A plasma cleaner's high voltage may come on only when its door is shut. This part holds the door switch behind the front wall, where a pin on the door reaches it and a finger doesn't. Distances run from the wall's inner face, forward positive.

- Wall and panel: 3 thick together, hole 10.2; a panel nut M10 × 0.75, 2.5 high, is available.
- Switch: bush M10 × 0.75, 12 long, round a 5 mm plunger. Its case must seat at −24.
- Plunger tip: at 0 when free, at −4 when pressed.
- Door pin: 4 mm, tip at −4 with the door shut. It swings out on an arc and strays up to 1.0 from the axis before it leaves.
- The free plunger must lie at least 6 inside the mouth.
- Indoor use, hand loads only; 300 a year.

The switch has to sit 24 behind the wall and still be fixed from the front, so the sleeve is a long nut with a threaded nose. It is turned from 14 mm hexagon brass, which gives a grip for the spanner without milling and cuts fine threads cleanly.

The nose is M10 × 0.75 and 7 long: 3 for the sheets, 2.5 for the nut, and 1.5 over. That puts the mouth 7 ahead of the free plunger. The bore is 7, too narrow for a fingertip to follow. The 4 mm pin has 1.5 of room all round, so at its worst stray of 1.0 it still clears by 0.5.

From the back the sleeve is tapped 13.5 deep for the 12 long switch bush, so the switch's case seats on the end face before the thread runs out. A 1.5 wide relief at the nose's root lets the hexagon pull flat against the wall.

CAD program (build123d, mm):

```python
"""Interlock sleeve. Holds the door's switch so far behind the wall (z = 0) that only the door's pin reaches its plunger."""

from math import radians, tan
from build123d import *

X, Y, Z = (1, 0, 0), (0, 1, 0), (0, 0, 1)
NX = (-1, 0, 0)
STANDING = (Align.CENTER, Align.CENTER, Align.MIN)
EDGE = 0.5
RELIEF = 1.5
BUSH_D = 10
BUSH_DRILL, BUSH_ROOT = 9.2, 8.9  # tap drill and relief of its thread, M10 x 0.75
SLEEVE_L, SLEEVE_NOSE, SLEEVE_AF, SLEEVE_BORE, SLEEVE_TAPPED, SLEEVE_DRILLED = 24, 7, 14, 7, 13.5, 15  # the free plunger lies 7 inside its mouth


def place(point, way=Z, across=None):
    """Puts a piece's origin at point, its z along way and its x along across."""
    return Location(Plane(origin=point, z_dir=way, x_dir=across or (Y if way in (X, NX) else X)))


def drill(points, way, d, depth):
    with Locations(*[place(p, way) for p in points]):
        Cylinder(d / 2, depth, align=STANDING, mode=Mode.SUBTRACT)


def outline(corners, plane=Plane.XY):
    """A polygon of (u, v) or, for a rounded corner, (u, v, radius)."""
    points = [c[:2] for c in corners]
    if sum(a[0] * b[1] - b[0] * a[1] for a, b in zip(points, points[1:] + points[:1])) < 0:
        points.reverse()
    with BuildSketch(plane) as sketch:
        Polygon(*points, align=None)
        for u, v, radius in (c for c in corners if len(c) == 3):
            fillet(sketch.vertices().sort_by_distance((u, v, 0))[0], radius)
    return sketch.sketch


def turned(*corners):
    """Half the section of a round piece, as (r, z)."""
    return outline(corners, Plane.XZ)


def hexagon(af, z0, z1, bevel=30):
    """A length of hexagon bar with its corners chamfered."""
    r, drop = af * 0.59, af * 0.11 * tan(radians(bevel))
    with BuildPart() as bar:
        with BuildSketch(Plane.XY.offset(z0)):
            RegularPolygon(af / 2, 6, major_radius=False)
        extrude(amount=z1 - z0)
        revolve(turned((0, z0), (af * 0.48, z0), (r, z0 + drop), (r, z1 - drop), (af * 0.48, z1), (0, z1)), Axis.Z, mode=Mode.INTERSECT)
    return bar.part


r, root = BUSH_D / 2, BUSH_ROOT / 2
with BuildPart() as sleeve:
    add(hexagon(SLEEVE_AF, -SLEEVE_L, 0))
    revolve(turned((0, 0), (root, 0), (root, RELIEF), (r, RELIEF), (r, SLEEVE_NOSE - EDGE), (r - EDGE, SLEEVE_NOSE), (0, SLEEVE_NOSE)), Axis.Z)
    for d, depth in ((SLEEVE_BORE, SLEEVE_L + SLEEVE_NOSE), (BUSH_DRILL, SLEEVE_DRILLED), (BUSH_D, SLEEVE_TAPPED)):
        drill([(0, 0, -SLEEVE_L)], Z, d, depth)

result = sleeve.part
```
